Vents in both side walls of a drone dock need a guard that lets warm air out and keeps fingers out. Each vent is an opening of 180 x 117 mm with 6 mm corners in a painted aluminium wall. The guard goes on the wall's inner face, where at least 15 mm all round the opening is flat and free. It should leave 50 cm² or more open. It carries no load beyond a poke from outside, and it must not rattle while the van that carries the dock drives. Conditions are outdoor, with rain on the wall. Two docksides per van and sixty vans give 120 pieces a year.

The guard only has to stay flat and stop fingers, so 2 mm 5052-H32 is stiff enough. I cut it by laser as a plate of 204 x 141 mm. That laps the opening by 12 mm on every side, inside the 15 mm that is free, and gives a continuous rim for adhesive. A bonded rim can't rattle, and no screw heads show outside.

Seven level slots, each 132 x 6 mm, open 7 x 789 = 5,500 mm², or 55 cm². At 6 mm they are too narrow for a finger. They are 17 mm apart, so the bars between are 11 mm wide and don't bend when poked. The slots start 40 mm from one end of the opening, where the plate stays solid. Their corners have a radius of 2 mm. The plate is painted dark grey.

The part in CadQuery (millimetres):

```python
"""Dock grille."""

import cadquery as cq

DOCK_VENT = ((-20, 160), (135, 252))


def make_dock_grille():
    (y0, y1), (z0, z1) = DOCK_VENT
    grille = (
        cq.Workplane("YZ")
        .center((y0 + y1) / 2, (z0 + z1) / 2)
        .rect(y1 - y0 + 24, z1 - z0 + 24)
        .extrude(2)
        .edges("|X")
        .fillet(6)
    )
    slots = (
        cq.Workplane("YZ")
        .pushPoints([((y0 + 40 + y1 - 8) / 2, z) for z in range(z0 + 10, z1, 17)])
        .rect(y1 - y0 - 48, 6)
        .extrude(2)
        .edges("|X")
        .fillet(2)
    )
    return grille.cut(slots)


result = make_dock_grille()
```
